This part ends a robot's forearm. It carries the wrist between two cheeks and houses the two motors that drive it by belts.

Datum: wrist centre.
- Forearm: face 235 behind, 80 across, spigot 32 × 3, eight M5 clearance holes on a 42 circle, hole for a 4 mm pin at radius 32 toward the side that the 105 motor faces, cable bore 26.
- Wrist: 77 wide. It turns 130° each way, sweeps a 60 radius behind the centre, and its nose is 78 across. A 3 mm hole in its top, 35.5 from the middle toward the side that the 165 motor faces, marks the bend's zero.
- In each cheek: a body of 58 diameter with a flange 74 × 5, eight M3 on 66. Both flanges' outer faces lie 53 from the middle.
- Motors: 40 square, 109 long, lying across, axes 105 and 165 behind. They face opposite sides, on 44 × 64 plates seated 47 from the middle, and slide to tension the belts.
- Belt covers seal on both sides.
- Load: 98 N m about the forearm's axis, 43 about the bend axis.
- 300 yearly.

The shape is too hollow to mill from solid at a sensible cost, so it is sand cast in A356-T6 round two cores, one for the motor room and one for the mouth. It is then milled from three sides, and the bend's zero mark is drilled from the top.

The cheeks stand 82 apart, which clears the wrist by 2.5 on each side and the nose, which swings in between them near full bend, by 2, and are 12 thick out to the flange faces. The mouth's root is a wedge 64 behind the centre, outside the 60 sweep. Its flanks slope at about 50°, parallel to the nose at full bend, and leave it a little over 3 mm.

A 109 motor is longer than the fork's 106 width. One 106 × 44 window therefore runs right through for both motors, whose ends stand under the covers. Each side is a single flat face, so a belt cover seals on one plane. Both 58 bores are seats, recessed 5 for the flanges. Leads enter through a 26 bore from the forearm.

The model, in CadQuery:

```python
"""Wrist fork. X runs forward along the forearm's axis and Z up; the wrist centre lies at x = 637."""

import math
import cadquery as cq

WRIST_X = 637  # along the forearm to the wrist centre
STOCK = 3  # machining stock on castings
DRAFT = 2  # degrees
LEAD_IN = 0.5
PITCH = {4: 0.7, 5: 0.8}
TAP_DRILL = {4: 3.3, 5: 4.2}
DRILL_TIP = math.tan(math.radians(20))
UP, NEAR, FAR, FRONT, BACK = (0, 0, 1), (0, -1, 0), (0, 1, 0), (1, 0, 0), (-1, 0, 0)
CENTRE = [(0, 0)]


def face(normal, x=0, y=0, z=0):
    """The plane through a point that looks along one of the six ways; its own x is the piece's x, or y on ends."""
    return cq.Plane(origin=(x, y, z), xDir=FAR if normal in (FRONT, BACK) else FRONT, normal=normal)


def ring(pcd, count):
    """A screw circle; it straddles the axes."""
    angles = [math.radians(180 / count + 360 * k / count) for k in range(count)]
    return [(pcd / 2 * math.cos(a), pcd / 2 * math.sin(a)) for a in angles]


MOTOR_SIDE = 40
FLAT_OD = 74
FLAT_FT = 5
FLAT_PCD = 66
FLAT_BODY = 58
FLAT_SCREWS = 8
BEND_SPAN, TWIST_SPAN = 105, 165  # centre distances of the belts
SMALL_PIN_D = 4
SMALL_PIN_IN = 6
MARK_D, MARK_DEPTH = 3, 3  # zero mark: this hole and the wrist's stand side by side when the wrist is straight

FORK_X = 402
FORK_R, FORK_PILOT, FORK_PCD, FORK_BORE = 40, 32, 42, 26
FORK_PIN_R = 32
FORK_SIDE, FORK_GAP, OVAL_R, OVAL_START = 53, 41, 41, 474
FORK_NECK = [(418, 44, 43, 2.1), (445, 48, 42, 2.8), (478, 50, 40, 3.6)]  # x, half width, half height, n
FORK_ROOM = [(448, -22), (460, -35), (540, -35), (556, -20), (556, 20), (540, 35), (460, 35), (448, 22)]
FORK_WINDOW, FORK_WINDOW_X = (106, MOTOR_SIDE + 4), 502
FORK_MOUTH = [(540, -50), (700, -50), (700, 50), (540, 50), (573, 10), (573, -10)]
WRIST_PLATE, PLATE_Y = (44, 64), 47
SIDE_COVER_SCREWS = [(441 - WRIST_X, 0), (-44, 33), (-44, -33)]
WRIST_PLATE_SLOTS = [(-7, 27), (7, 27), (0, -27)]


def cross_section(x, half_y, half_z, n, slope):
    """The outline across X at x. n: 2 an ellipse, 3 full, 6 nearly square. Both halves lean in from the middle by slope, the draft."""
    lean, edges = min(slope * half_y, 0.6 * half_z), []
    turns = [k * math.pi / 400 for k in range(401)]
    rise = [abs(math.sin(t)) ** (2 / n) if 0 < k < 400 else 0 for k, t in enumerate(turns)]
    for high in (half_y, -half_y):
        fine = [
            cq.Vector(x, high * r, -(half_z - lean * r) * math.copysign(abs(math.cos(t)) ** (2 / n), math.cos(t)))
            for t, r in zip(turns, rise)
        ]
        run = [0]
        for a, b in zip(fine, fine[1:]):
            run.append(run[-1] + (b - a).Length)
        points = [fine[0]]
        for k in range(1, 12):
            s = run[-1] * k / 12
            i = next(i for i in range(400) if run[i + 1] > s)
            points.append(fine[i] + (fine[i + 1] - fine[i]) * ((s - run[i]) / (run[i + 1] - run[i])))
        points.append(fine[-1])
        ways = [cq.Vector(0, way * high, lean).normalized() * (run[-1] / 12) for way in (1, -1)]
        edges.append(cq.Edge.makeSpline(points, tangents=ways, parameters=list(range(13)), scale=False))
    return cq.Wire.assembleEdges(edges)


def even(rows, count=20):
    """Rows at even steps, on curves that pass through the given ones and never overshoot them: a loft through uneven sections bulges."""
    steps = [math.hypot(b[0] - a[0], max(abs(b[1] - a[1]), abs(b[2] - a[2]))) for a, b in zip(rows, rows[1:])]
    rates = [[(v - u) / h for u, v in zip(a, b)] for a, b, h in zip(rows, rows[1:], steps)]
    slopes = [
        rates[0],
        *([2 * p * q / (p + q) if p * q > 0 else 0 for p, q in zip(a, b)] for a, b in zip(rates, rates[1:])),
        rates[-1],
    ]
    out = []
    for i in range(count):
        s, k = i * sum(steps) / (count - 1), 0
        while k < len(steps) - 1 and s > steps[k]:
            s, k = s - steps[k], k + 1
        t, h = s / steps[k], steps[k]
        out.append([
            (1 + 2 * t) * (1 - t) ** 2 * a + t * (1 - t) ** 2 * h * p + t * t * (3 - 2 * t) * b + t * t * (t - 1) * h * q
            for a, b, p, q in zip(rows[k], rows[k + 1], slopes[k], slopes[k + 1])
        ])
    return out


def body(rows, draft=1.5):
    """A smooth solid along X through rows (x, half width, half height, n), cut square at its ends."""
    rows = even(rows)
    sections = []
    for k, row in enumerate(rows):
        a, b = rows[max(k - 1, 0)], rows[min(k + 1, len(rows) - 1)]
        steep = min(math.hypot(1, abs(b[2] - a[2]) / (b[0] - a[0])), 4)
        sections.append(cross_section(*row, math.tan(math.radians(draft)) * steep))
    return cq.Workplane(obj=cq.Solid.makeLoft(sections))


def turn(outline):
    """Revolves an outline of (x, radius) about the forearm's axis."""
    return cq.Workplane("XY").polyline(outline).close().revolve(360, (0, 0), (1, 0))


def sunk(plane, at, outline):
    """Cutters with an outline of (radius, height), at their places on a face."""
    cutter = cq.Workplane("XZ").polyline(outline).close().revolve(360, (0, 0), (0, 1)).val()
    return cq.Workplane(plane).pushPoints(at).eachpoint(lambda place: cutter.moved(place), True)


def seat(d, depth):
    """A fit, with a lead-in."""
    return [(0, 0), (d / 2 + LEAD_IN, 0), (d / 2, -LEAD_IN), (d / 2, -depth), (0, -depth)]


def tap(d, depth):
    """A blind tapped hole."""
    r, deep = TAP_DRILL[d] / 2, depth + 2 * PITCH[d]
    return [(0, 0), (d / 2, 0), (d / 2, -depth), (r, -depth), (r, -deep), (0, -deep - r * DRILL_TIP)]


def ream(d, depth):
    """A blind pin hole, with a lead-in."""
    r, deep = (d - 0.1) / 2, depth + 1.5
    return seat(d, depth)[:-1] + [(r, -depth), (r, -deep), (0, -deep - r * DRILL_TIP)]


# The skin
fork = (
    cq.Workplane("XZ", origin=((OVAL_START + WRIST_X) / 2, 0, 0))
    .slot2D(WRIST_X - OVAL_START + 2 * (OVAL_R + 2.5), 2 * (OVAL_R + 2.5))
    .extrude(FORK_SIDE, both=True, taper=DRAFT)
    .union(body(FORK_NECK))
    .union(turn([
        (FORK_X - STOCK - 1, 0), (FORK_X - STOCK + 1, FORK_R - 0.5), (FORK_X + 16, FORK_R + 4.5),
        (FORK_X + 30, FORK_R - 1), (FORK_X + 30, 0),
    ]))
)

# The motor room with its windows and the way from the forearm
room = cq.Workplane("XZ").polyline(FORK_ROOM).close().extrude(38, both=True).edges("|Y").fillet(8)
windows = (
    cq.Workplane("XZ", origin=(FORK_WINDOW_X, 0, 0))
    .rect(*FORK_WINDOW)
    .extrude(65, both=True)
    .edges("|Y")
    .fillet(4)
)
passage = turn([
    (FORK_X - 12, 0), (FORK_X - 12, FORK_BORE / 2), (FORK_X + 14, FORK_BORE / 2),
    (FORK_X + 22, 28), (455, 31), (455, 0),
])
fork = fork.cut(room).cut(windows).cut(passage)

# The mouth with both bores
mouth = cq.Workplane("XZ").polyline(FORK_MOUTH).close().extrude(FORK_GAP, both=True).edges("|Y").fillet(3)
bores = cq.Workplane("XZ", origin=(WRIST_X, 0, 0)).circle(FLAT_BODY / 2 - STOCK).extrude(65, both=True)
fork = fork.cut(mouth).cut(bores)

# The end on the forearm
end = face(BACK, FORK_X)
fork = (
    fork.cut(cq.Workplane(end).circle(FORK_R + 4).extrude(2 * STOCK))
    .cut(sunk(end, CENTRE, seat(FORK_PILOT, 4)))
    .cut(sunk(end, ring(FORK_PCD, 8), tap(5, 12)))
    .cut(sunk(end, [(-FORK_PIN_R, 0)], ream(SMALL_PIN_D, SMALL_PIN_IN)))
)

# The zero mark
mark_deep = MARK_DEPTH + 1
fork = fork.cut(sunk(
    face(UP, WRIST_X, FORK_GAP + 3.5, OVAL_R + 1),
    CENTRE,
    [(0, 1), (MARK_D / 2, 1), (MARK_D / 2, -mark_deep), (0, -mark_deep - MARK_D / 2 * DRILL_TIP)],
))

# The machining of the fork's sides
for way, span in ((NEAR, BEND_SPAN), (FAR, TWIST_SPAN)):
    side = face(way, WRIST_X, way[1] * FORK_SIDE)
    floor = face(way, WRIST_X, way[1] * (FORK_SIDE - FLAT_FT))
    motor = face(way, WRIST_X - span, way[1] * PLATE_Y)
    wall = FORK_SIDE - FLAT_FT - FORK_GAP
    plate = (
        cq.Workplane(motor)
        .rect(WRIST_PLATE[0] + 5, WRIST_PLATE[1] + 2)
        .extrude(FORK_SIDE - PLATE_Y)
        .edges("|Y")
        .fillet(12)
    )
    fork = (
        fork.cut(cq.Workplane(side).circle((FLAT_OD + 0.6) / 2).extrude(-FLAT_FT))
        .cut(sunk(floor, CENTRE, seat(FLAT_BODY, wall)))
        .cut(cq.Workplane(floor).pushPoints(ring(FLAT_PCD, FLAT_SCREWS)).circle(3 / 2).extrude(-wall - 1))
        .cut(plate)
        .cut(cq.Workplane(motor).pushPoints(WRIST_PLATE_SLOTS).circle(4 / 2).extrude(-10))
        .cut(cq.Workplane(side).pushPoints(SIDE_COVER_SCREWS[1:]).circle(4 / 2).extrude(-(FORK_SIDE - FORK_GAP) - 1))
        .cut(sunk(side, SIDE_COVER_SCREWS[:1], tap(4, 10)))
    )

result = fork
```
